The right end of a rotating brush on a cleaning robot needs a support that also carries its motor.

Datum: brush axis, at the plane of the beam's end; distances run rearward, heights from the axis.
- Brush shaft: 6901 bearing, 12 × 24 × 6, put in from the brush side.
- Beam end: M5 threads 87.25 behind, 10 up and 10 down.
- Motor on the brush side, axis 133.25 behind: 70 mm square flange, Ø36 pilot 3 high, M5 threads at ±29 both ways. It must slide 4 farther back to tighten the chain.
- Chain plane 29 outboard of the datum; peak pull 584 N.
- The chain's cover seals on your outer face, 24 up and down along the chain, and needs M4 threads 31.6 and 105.6 behind.

The glass is 65 below. Expect spray and grit. 300 a year.

Bearing, motor and beam all lie in one plane, so a flat plate ties them together with the shortest path for the chain's pull. I take 8 mm 6061: a laser cuts the outline, and boring, slotting and tapping follow.

The bearing seat is bored 23.99 mm and 6 mm deep, a light press. Behind it a 21 mm opening leaves a 2 mm lip that stops the outer ring. The pilot and the four motor screws have slots with 4 mm of travel, starting at the new chain's position and running rearward as it wears.

Round the brush the plate is 48 mm high, to match the cover's seal. At the motor it widens to 72 mm, just over the flange, and stays well clear of the glass.

The chain runs 25 mm outside the plate's middle, so at the motor 584 N bends the plate with 14.5 N m, which passes into the beam. Across the beam's screw holes 51 × 8 mm remains, which gives 27 MPa.

CAD program (build123d, mm):

```python
"""Right arm."""

from build123d import *

SIDES = (-1, 1)  # both ways from a centre: rearward and forward, or down and up
LEAD_IN = 0.5
N7 = 0.01
PANEL_PLAY = 0.5
CLEAR = {3: 3.4, 4: 4.5, 5: 5.5, 6: 6.6, 8: 9}
B6901 = (12, 24, 6)
END_SEAT = B6901[1] - N7
CHAIN_PITCH = 9.525
CHAIN_SPAN = 14
CHAIN_SLACK = 0.1
CHAIN_CENTRES = CHAIN_SPAN * CHAIN_PITCH - CHAIN_SLACK
BRUSH_MOTOR_Y = 344
BRUSH_Y = BRUSH_MOTOR_Y + CHAIN_CENTRES
BEAM_Y = 390
BEAM_CELL = 20
ARM_T = 8
ARM_LIP_D = 21
MOTOR_PLATE = 36
MOTOR_PILOT = 36
MOTOR_SCREW = 29
TAKE_UP = 4  # the motor slides back in slots to tighten the chain
CASE_R = 24
CASE_SCREW = 37
CASE_CENTRES = CHAIN_CENTRES + TAKE_UP
CASE_Y = BRUSH_Y - CASE_CENTRES / 2


def outline(corners, plane=Plane.XY):
    """A polygon; a third number rounds that corner."""
    with BuildSketch(plane) as sketch:
        with BuildLine():
            Polyline(*[c[:2] for c in corners], close=True)
        make_face()
        for u, v, radius in (c for c in corners if len(c) > 2):
            fillet(sketch.vertices().sort_by_distance((u, v, 0))[0], radius)
    return sketch.sketch


def half_section(corners):
    """(radius, z) corners of a turned piece; a third number chamfers that corner."""
    points = []
    for k, corner in enumerate(corners):
        here = Vector(corner[:2])
        neighbours = (corners[k - 1], corners[(k + 1) % len(corners)])
        points += [here + (Vector(n[:2]) - here).normalized() * corner[2] for n in neighbours] if len(corner) > 2 else [here]
    return outline([(p.X, p.Y) for p in points], Plane.XZ)


def arm(shape):
    """An end arm: origin on the brush's axis at the inner face, x forward."""
    with BuildPart() as part:
        extrude(shape, ARM_T, dir=(0, 0, 1))
        revolve(half_section([(0, 0), (END_SEAT / 2 + LEAD_IN, 0), (END_SEAT / 2, LEAD_IN), (END_SEAT / 2, B6901[2]), (ARM_LIP_D / 2, B6901[2]), (ARM_LIP_D / 2, ARM_T), (0, ARM_T)]), Axis.Z, mode=Mode.SUBTRACT)
        with Locations(*[(BEAM_Y - BRUSH_Y, e * BEAM_CELL / 2) for e in SIDES]):
            Hole(CLEAR[5] / 2)
    return part.part


MOTOR_HOLES = [(s * MOTOR_SCREW, e * MOTOR_SCREW) for s in SIDES for e in SIDES]

motor = -CHAIN_CENTRES
upper = [(0, CASE_R), (motor + MOTOR_PLATE + 22, CASE_R, 10), (motor + MOTOR_PLATE + 2, MOTOR_PLATE, 10), (motor - TAKE_UP - MOTOR_PLATE, MOTOR_PLATE, 4)]
with BuildSketch() as shape:
    add(outline(upper + [(u, -v, *r) for u, v, *r in upper[::-1]]))
    Circle(CASE_R)
    with Locations((motor - TAKE_UP / 2, 0)):
        SlotCenterToCenter(TAKE_UP, MOTOR_PILOT + PANEL_PLAY, mode=Mode.SUBTRACT)
        with Locations(*MOTOR_HOLES):
            SlotCenterToCenter(TAKE_UP, CLEAR[5], mode=Mode.SUBTRACT)
with BuildPart() as part:
    add(arm(shape.sketch))
    with Locations(*[(CASE_Y - BRUSH_Y + e * CASE_SCREW, 0) for e in SIDES]):
        Hole(4 / 2)  # M4

result = part.part
```
